On top of a welded aluminium column, 150 mm outside and 140 mm inside, this plate forms the seat of a six-axis robot arm. The arm's foot is 190 mm across and 12 mm thick; it has four M8 screws on a 170 mm circle, at 45° to the main axes, and takes two 8 mm pins on the same circle at 90° and 270°, the first in a round hole, the second in a slot that points to the first. A cable and an air hose rise through the middle. The arm may load the seat with 433 Nm, both as tilt and as twist about the column. Any arm must fit any column, out of doors. One hundred seats a year.

Tilt puts at most 433 / (2 × 0.085) = 2.5 kN on one screw, and twist puts the same force across each pin. The weld close by leaves the 6061-T6 round the holes only about half its yield strength, some 115 MPa. M8 threads through 15 mm of it still carry 2.5 kN with ease, at about 10 MPa in shear, and each pin gets 11 mm of seat with 9 mm standing proud.

The disc matches the foot at 190 mm. Its screw circle lies outside the column, so the threads can run right through, with about 6 mm left between hole and column for the weld. The 110 mm opening passes cable and hose and still leaves a 15 mm ledge inside the column's bore.

The blank is laser-cut from plate in the column's own alloy. Welding pulls it out of flat, so the seat is faced, and its holes drilled, tapped and reamed, only afterwards.

The part in CadQuery (millimetres):

```python
"""Pedestal top."""

import math
import cadquery as cq

FOOT_D = 190
FOOT_PCR = 85
FOOT_PIN_ANGLES = (90, 270)
PEDESTAL_T = 15


def polar(r, angle):
    return (r * math.cos(math.radians(angle)), r * math.sin(math.radians(angle)))


result = (
    cq.Workplane("XY")
    .circle(FOOT_D / 2)
    .circle(110 / 2)
    .extrude(PEDESTAL_T)
    # threads stand at their major diameter
    .faces(">Z").workplane(origin=(0, 0, PEDESTAL_T))
    .polarArray(FOOT_PCR, 45, 360, 4)
    .hole(8)
    # reamed
    .faces(">Z").workplane(origin=(0, 0, PEDESTAL_T))
    .pushPoints([polar(FOOT_PCR, a) for a in FOOT_PIN_ANGLES])
    .hole(8)
)
```
